- A handhold across the open top of a fruit crusher's hopper. One hand presses on it while the other cranks, and the machine is carried by it.
- The hopper's rims are 278 mm apart inside. Each has a notch 24.6 mm wide, with a sheet tab 4 mm below the rim for the bar to lie on.
- Each tab, 0.8 mm thick, has a 4.5 mm hole 123 mm from the middle, reached from below only.
- Loads at the middle: 200 N down, 160 N sideways, 100 N up.
- The crank's grip sweeps past 194 mm from the middle, and the threaded end of its axle, behind the crank arm, 175 mm from the middle; leave at least 30 mm for the hand.
- Splashed with juice, wiped and hosed, outdoors.
- 10,000 a year.

Beech is hard, pleasant to hold and cheap to machine. The notches set the width at 24 mm. At 14 mm high, 200 N in the middle of the 278 mm span gives 13.9 N m and 18 MPa, well within what beech carries along the grain. The bar stands 10 mm proud of the rim, so the palm meets wood before sheet edges.

It is 288 mm long, which covers both rims, whose hems end 142 mm from the middle. It ends 50 mm short of the grip and 31 mm short of the axle's end, which leaves room for the hand. A 300 mm bar would end only 25 mm short of the axle: 5 mm too little. The long edges are rounded by 1 mm.

Two pilot holes from below, 3 mm across and 9.5 mm deep, take short tapping screws through the tabs. They stop 4.5 mm under the top, so no screw reaches the hand. The bar is sawn from planed stock with the grain lengthwise, drilled, and oiled against the wet.

The model, in CadQuery:

```python
"""Wooden bar."""

import cadquery as cq

FILLET = 1
RIM_Y = 139
BAR_L = 288
BAR_W = 24
BAR_H = 14
BAR_SCREW_Y = RIM_Y - 16
BAR_PILOT_D = 3
BAR_PILOT_DEPTH = 9.5
SIDES = (-1, 1)

bar = (
    cq.Workplane("XY")
    .box(BAR_L, BAR_W, BAR_H, centered=(True, True, False))
    .edges("|X")
    .fillet(FILLET)
    .faces("<Z")
    .workplane(origin=(0, 0, 0))
    .pushPoints([(s * BAR_SCREW_Y, 0) for s in SIDES])
    .hole(BAR_PILOT_D, BAR_PILOT_DEPTH)
)

result = bar
```
